Operators in gloves choose between two outlets of an instrument by swinging a knob through 45°, and must see at a glance which one is set. The knob sits on a rotary switch that needs 120 N mm. From the switch's seat, its 6 mm shaft rises 13.5 mm and has a flat 1.5 mm from the axis, starting at 3.5 mm; a nut, 12 mm across flats and 2 mm high, lies on the seat around it. The knob turns in a round recess of 26 mm radius. It is wiped with 70% ethanol, and one is needed for each of 100 instruments a year.

A round knob would not show its position, so this one is a half disc of 25 mm radius that hangs below the shaft. It has 1 mm of room in the recess. A rib, 5 mm wide, runs down its middle as pointer and finger grip. Pushed 21 mm from the axis, it needs 120 / 21 = 5.7 N.

The piece is sintered in PA12, which gives rib, disc and hub in one go without a mould. It is tumbled smooth and dyed black, because rough white nylon soon looks dirty.

The bore is 6.2 mm with a flat 1.6 mm from the axis, so the shaft's flat carries the torque. An M3 set screw in a metal insert bears on that flat at 10.5 mm height, above the disc and opposite the rib. The bore stops 1.5 mm below the front, which stays closed. Underneath, a recess of 16 mm diameter clears the nut.

CAD program (build123d, mm):

```python
"""Selector."""

from build123d import *

BACK = (0, 1, 0)
ON, UNDER = (Align.CENTER, Align.CENTER, Align.MIN), (Align.CENTER, Align.CENTER, Align.MAX)
CUT = Mode.SUBTRACT


def along(way, *point):
    return Plane(point, z_dir=way).location


SELECTOR_R = 25
SELECTOR_HUB = 7
SELECTOR_SCREW = 10.5

with BuildPart() as knob:
    with BuildSketch(Plane.XY.offset(1)):
        Circle(SELECTOR_R)
        split(bisect_by=Plane.XZ)
        Circle(10)
    extrude(amount=6.5)
    chamfer(knob.edges().group_by(Axis.Z)[-1], 0.8)
    with BuildSketch(Plane.YZ):  # the rib that a finger pushes
        Polygon((0, 7), (0, 15), (-12, 15), (1 - SELECTOR_R, 10), (1 - SELECTOR_R, 7), align=None)
    extrude(amount=2.5, both=True)
    with Locations((0, 0, 1)):
        Cylinder(SELECTOR_HUB, 14, align=ON)
        Cylinder(8, 3, align=ON, mode=CUT)  # clears the switch's nut
    with BuildSketch():  # for a 6 mm shaft with a flat
        Circle(3.1)
        split(bisect_by=Plane.XZ.offset(-1.6))
    extrude(amount=13.5, mode=CUT)
    with Locations(along(BACK, 0, 0, SELECTOR_SCREW)):
        Cylinder(1.6, 8, align=ON, mode=CUT)
    with Locations(along(BACK, 0, SELECTOR_HUB, SELECTOR_SCREW)):  # insert for the set screw
        Cylinder(2, 4, align=UNDER, mode=CUT)

result = knob.part
```
